At the shoulder of a robot arm, a reducer slides sideways into a cast aluminium fork and must then be centred from outside, through a cheek 13 mm thick. Taking the cheek's outer face as datum, the reducer's output face lies 13 mm in and has a central bore of 26 mm, in line with a hole of the same size through the cheek; eight M10 screws on a 55 mm circle clamp it to the cheek and carry 330 N m at peak. Through the same centre a washer of 19 mm diameter must pass to the motor shaft, after which the reducer's grease room has to be closed; 15 mm is free outside the cheek, and 400 sets are built a year.

The reducer can't carry a spigot of its own, since it has to slide in past the cheek. So the centring piece comes last, from outside: a spigot of 25.98 mm, 19 mm long. It fills 13 mm of cheek and enters the reducer's bore by 6 mm.

The 19 mm washer sets the hole. An M22 × 1.5 thread has a core of 20.5 mm, so the washer passes and a standard plug then closes the grease room. The plug seals only the thread: the spigot has 0.02 mm of play, so it goes in with liquid gasket on it and under the flange. M20 × 1.5 would leave only 18.5 mm. The wall outside the thread is 2 mm, enough because the screws carry the torque.

A flange of 72 mm, 3 mm thick, takes all eight screws through 11 mm holes. It acts as one steel washer and spreads the heads' pressure on the soft casting. I turn the piece from C45, tap and drill it, and blacken it.

CAD program (FreeCAD, mm):

```python
"""J2 pilot sleeve, for the shoulder joint. It is drawn where it sits in the robot: the cheek's outer face lies at y = -82 and looks toward -Y, and the bore's axis is at x = 105, z = 295."""

import math
import FreeCAD as App
import Part
from FreeCAD import Vector

SHOULDER_X, SHOULDER_Z = 105, 295
LEAD = 0.5  # lead-in chamfer
PLAY = 0.04  # usually off the diameter of a spigot; this one takes half
PITCH = {22: 1.5}
CLEAR = {10: 11}


def ring(diameter, count, start=0, at=(0, 0)):
    angles = [math.radians(start + 360 * k / count) for k in range(count)]
    return tuple((at[0] + diameter / 2 * math.cos(a), at[1] + diameter / 2 * math.sin(a)) for a in angles)


def turned(profile, at=(0, 0)):
    """Revolves a profile of (diameter, level) about an axis along Y."""
    points = [Vector(at[0] + d / 2, y, at[1]) for d, y in profile]
    face = Part.Face(Part.makePolygon(points + points[:1]))
    return face.revolve(Vector(at[0], 0, at[1]), Vector(0, 1, 0), 360)


CHEEK_SEAM = 82
J2_AT = (SHOULDER_X, SHOULDER_Z)
J2_OUTPUT = -69
J2_BORE = 26
J2_PAD = 72
J2_PLUG = 22
J2_SLEEVE_FLANGE = 3
J2_OUTPUT_BOLTS = ring(55, 8, 0, J2_AT)
J2_PORT, J2_SLEEVE_END = J2_PLUG - PITCH[J2_PLUG], J2_OUTPUT + 6
J2_SLEEVE_FACE = -CHEEK_SEAM - J2_SLEEVE_FLANGE
J2_SPIGOT = J2_BORE - PLAY / 2
J2_SLEEVE_PROFILE = (
    (J2_PORT, J2_SLEEVE_FACE),
    (J2_PAD - 2 * LEAD, J2_SLEEVE_FACE),
    (J2_PAD, J2_SLEEVE_FACE + LEAD),
    (J2_PAD, -CHEEK_SEAM - LEAD),
    (J2_PAD - 2 * LEAD, -CHEEK_SEAM),
    (J2_SPIGOT, -CHEEK_SEAM),
    (J2_SPIGOT, J2_SLEEVE_END - LEAD),
    (J2_SPIGOT - 2 * LEAD, J2_SLEEVE_END),
    (J2_PORT + 2 * LEAD, J2_SLEEVE_END),
    (J2_PORT, J2_SLEEVE_END - LEAD),
)  # its plug closes the reducer's grease room

# screw holes
cuts = [
    Part.makeCylinder(CLEAR[10] / 2, J2_SLEEVE_FLANGE + LEAD, Vector(x, J2_SLEEVE_FACE, z), Vector(0, 1, 0))
    for x, z in J2_OUTPUT_BOLTS
]
# plug thread
cuts.append(Part.makeCylinder(J2_PLUG / 2, 16, Vector(SHOULDER_X, J2_SLEEVE_FACE, SHOULDER_Z), Vector(0, 1, 0)))

result = turned(J2_SLEEVE_PROFILE, J2_AT).cut(cuts)
Part.show(result)
```
